Each motor's controller rides on top of a round arm tube. Make the seat between the two.

From the rotor axis, with z from the tube's axis:
- Tube: 42 mm across, with a 16 mm hole in its top at x = −143. Two leads of 4.5 mm and one of 3 mm rise through it into the controller, and its edge must not cut them.
- Controller housing: 34 wide, from x = −171 to −80. It has no floor of its own: its walls stand on the seat at z = 25, which closes it from below. It has a screw ear on each side.
- Clamp band: comes up round the tube from below, 28 mm long, its top at z = 22.1. Two 3.5 mm screws at (−122, ±26) pull it toward the ears.

Allow 30 N in any direction for vibration. The seat must not let the controller turn round the tube. Sun, rain and fertiliser. 3,000 a year.

The seat joins a flat to a cylinder and has to guard the leads as well. I mould it in PA6-GF30, which stays stiff under the screws and doesn't corrode.

Its flat top at z = 25 is the parting face. Skirts run down to about z = 12 and are cut to the tube's 42 mm, so they straddle it. A solid block would sink as it cooled, so I hollow it from below into two pockets, with a 2.5 mm roof that serves as the housing's floor, walls that thin with their draft from 2.5 mm at the roof to about 2 mm at the foot, and a cross rib in line with the screws. Their roots have a 1.25 mm radius.

A 15.8 mm spigot enters the tube's hole. It stops the seat from turning or sliding, and its 13 mm bore keeps the leads off the metal edge.

The ears are 2.5 mm thick, so they end 0.4 mm above the band. That gap lets the screws draw the band tight on the tube before anything else meets.

CAD program (CadQuery, mm):

```python
"""Controller saddle."""

import cadquery as cq


def drafted(x0, x1, y, r, z0, z1, draft):
    """A rounded box from x0 to x1 and -y to y, raised from z0 to z1, leaning in by the draft angle."""
    plan = cq.Sketch().rect(x1 - x0, 2 * y).vertices().fillet(r)
    return (
        cq.Workplane("XY", origin=((x0 + x1) / 2, 0, z0))
        .placeSketch(plan)
        .extrude(z1 - z0, taper=draft)
    )


TUBE_D = 42
TUBE_PORT_D = 16
LEAD_X = -143
ESC_X = (-171, -80)
ESC_W = 17
ESC_Z = (25, 62)
BAND_X = -122
BAND_SCREW = 26
EAR_T = 2.5
BAND_SCREWS = [(BAND_X, -BAND_SCREW), (BAND_X, BAND_SCREW)]

top, under = ESC_Z[0], ESC_Z[0] - EAR_T

saddle = drafted(ESC_X[0] - 1, ESC_X[1] + 1, ESC_W + 1, 9, top, 11, 2)
saddle = saddle.union(drafted(BAND_X - 11, BAND_X + 11, BAND_SCREW + 6, 5.5, top, under, 2))
for x0, x1 in ((ESC_X[0] + 1.6, BAND_X - 1.6), (BAND_X + 1.6, ESC_X[1] - 1.6)):
    saddle = saddle.cut(drafted(x0, x1, ESC_W - 1.6, 3.4, under, 11, -1))

tube = cq.Workplane("YZ", origin=(-200, 0, 0)).circle(TUBE_D / 2).extrude(200)
saddle = saddle.cut(tube)

# stands in the tube's port
spigot = (
    cq.Workplane("XY", origin=(LEAD_X, 0, under + 0.5))
    .circle((TUBE_PORT_D - 0.2) / 2)
    .extrude(17.5 - (under + 0.5), taper=1)
)
saddle = saddle.union(spigot)

# in the pockets and under the ears
saddle = saddle.edges(
    cq.selectors.BoxSelector(
        (ESC_X[0] - 1, -ESC_W - 1, under - 0.05),
        (ESC_X[1] + 1, ESC_W + 1, under + 0.05),
    )
).fillet(EAR_T / 2)

lead_hole = (
    cq.Workplane("XY", origin=(LEAD_X, 0, top))
    .circle(13 / 2)
    .extrude(17.5 - top, taper=1)
)
screw_holes = (
    cq.Workplane("XY", origin=(0, 0, under))
    .pushPoints(BAND_SCREWS)
    .circle(4 / 2)
    .extrude(EAR_T)
)
saddle = saddle.cut(lead_hole).cut(screw_holes)

result = saddle
```
